Two heads run on one beam, and rubbery buffers stop them at the ends and against each other. Design one piece that either carries a buffer or is struck by one; each machine has six, so 72 a year.

The buffer is 50 mm across and 50 long, with an M10 stud 10 mm long. The piece sits on the edges of upright plates, square to the travel. Taking the buffer's axis as datum, the beam's plate is 12 mm thick and lies from 2 mm in front of the axis to 10 mm behind it. The head's plate is 8 mm thick, from 6 mm in front to 2 mm behind. So there is steel right behind the stud in both cases. The heads' pads pass over the beam, whose top lies 35 mm under the axis; the seat of its rail stands on that top and begins 30 mm behind the axis. A full head is about 117 kg at 0.95 m/s, or 53 J; allow 4.3 kN at the buffer.

Because plate edges lie behind the axis, the stud must not come out at the back. I use 12 mm S235 plate with an M10 thread through its middle: the 10 mm stud ends 2 mm short of the rear face, and no nut is needed. The thread is cut before welding, while the tap can run out at the back: afterwards the plate edge would stop it, and its lead would leave less than 10 mm of full thread. A greased M10 screw, turned in 10 mm, keeps spatter out. Each plate has a face only 2 mm from the hole's axis, so the fillets leave off 10 mm to either side of the hole.

The pad is 50 mm wide and 60 high. That meets the buffer's full 50 mm face, so it is squeezed evenly and does not curl over an edge. The spare height gives 5 mm above and below for a head that runs slightly high or low. The pad then clears the beam's top and the rail's seat by 5 mm each.

The 4.3 kN arrives almost in line with the supporting plate, but the buffer's face is far wider than that plate, so the pad's sides bend. At worst half the force, 2.15 kN, acts about 9 mm outside the plate's face: 19 N m on 50 x 12²/6 = 1200 mm³ beside the hole, or 16 MPa, where S235 yields at 235 MPa. Laser cutting gives the outline and its 4 mm corners. A pad that is only struck keeps its threaded hole, so all six are the same piece.

The model, in FreeCAD:

```python
"""Buffer pad. Carries a travel buffer, or meets one with its whole face."""

import FreeCAD as App
import Part
from FreeCAD import Vector

THICK_PLATE = 12
CORNER = 4  # corners of laser-cut plates
TRAVEL_BUFFER_THREAD = 10
BUFFER_PAD = (50, 60)


def centred(size, height):
    """A box centred on the Z axis, standing on the XY plane."""
    return Part.makeBox(size[0], size[1], height, Vector(-size[0] / 2, -size[1] / 2, 0))


plate = centred(BUFFER_PAD, THICK_PLATE)
corners = [e for e in plate.Edges if e.BoundBox.ZLength > THICK_PLATE / 2]
plate = plate.makeFillet(CORNER, corners)
plate = plate.cut(Part.makeCylinder(TRAVEL_BUFFER_THREAD / 2, THICK_PLATE + 2, Vector(0, 0, -1)))

result = plate
Part.show(result)
```
